- A sheet of the core that carries a servo rotor's magnets, up to 5000 rpm and 7.16 N m.
- Shaft: knurled seat of 24 mm with one keyway, 4 mm wide and 1.5 mm deep. The sheets are pressed on.
- Magnets: ten in a row, each spanning 33°, with an inner radius of 19 mm and edges 1.2 mm thick. They are glued on and need locating round the rim; a band is wound over them.
- The core is 42 mm long, in two halves with a row of magnets each. The second row must stand 3° from the first, against cogging.
- Flux in this core is nearly steady.
- Annual quantity: 1.68 million. One tool for all of them, please.

One tool has to serve two rows of magnets that stand 3° apart. The sheet does it by being turned over: its locating tab lies 1.5° from the middle of a pole, so the flipped half lands 1.5° to the other side.

Nearly steady flux makes little eddy loss, so 0.5 mm M400-50A is enough, and 84 stamped sheets fill the 42 mm.

The rim is 38 mm across to suit the magnets. Between two magnets there is a gap of 3°, about 1 mm, and a nib 0.8 mm wide stands in each. The nibs are 1.1 mm high, just below the magnets' 1.2 mm edges, so the band never touches them.

The bore is 23.94 mm, a press of 0.06 on the seat. The tab is 3.94 mm wide and 1.2 mm high, which leaves 0.3 mm to the keyway's floor, so it sets the angle without pushing the sheet off centre.

CAD program (OpenSCAD, mm):

```openscad
// Rotor lamination.

$fn = 180;

CORE_SEAT_D = 24;
CORE_KEYWAY_W = 4;
POLES = 10;
ROTOR_SHEET = 0.5;
ROTOR_CORE_D = 38;
KNURL_PRESS = 0.06;
NIB_W = 0.8;
NIB_H = 1.1;
ROW_OFFSET = 3;
// the tab in the bore lies half the offset from a pole, and the second stack is turned over
TAB_H = 1.2;
TAB_R = 0.3;
TAB_PLAY = 0.06;

// The bore of a rotor sheet, with its tab on +X.
module rotor_bore() {
    difference() {
        circle(d = CORE_SEAT_D - KNURL_PRESS);
        translate([CORE_SEAT_D / 2, 0])
            offset(r = TAB_R)
                square([2 * TAB_H - 2 * TAB_R, CORE_KEYWAY_W - TAB_PLAY - 2 * TAB_R], center = true);
    }
}

module sheet() {
    linear_extrude(height = ROTOR_SHEET)
        difference() {
            union() {
                circle(d = ROTOR_CORE_D);
                for (i = [0 : POLES - 1])
                    rotate(180 / POLES + ROW_OFFSET / 2 + i * 360 / POLES)
                        translate([ROTOR_CORE_D / 2, 0])
                            square([2 * NIB_H, NIB_W], center = true);
            }
            rotor_bore();
        }
}

sheet();
```
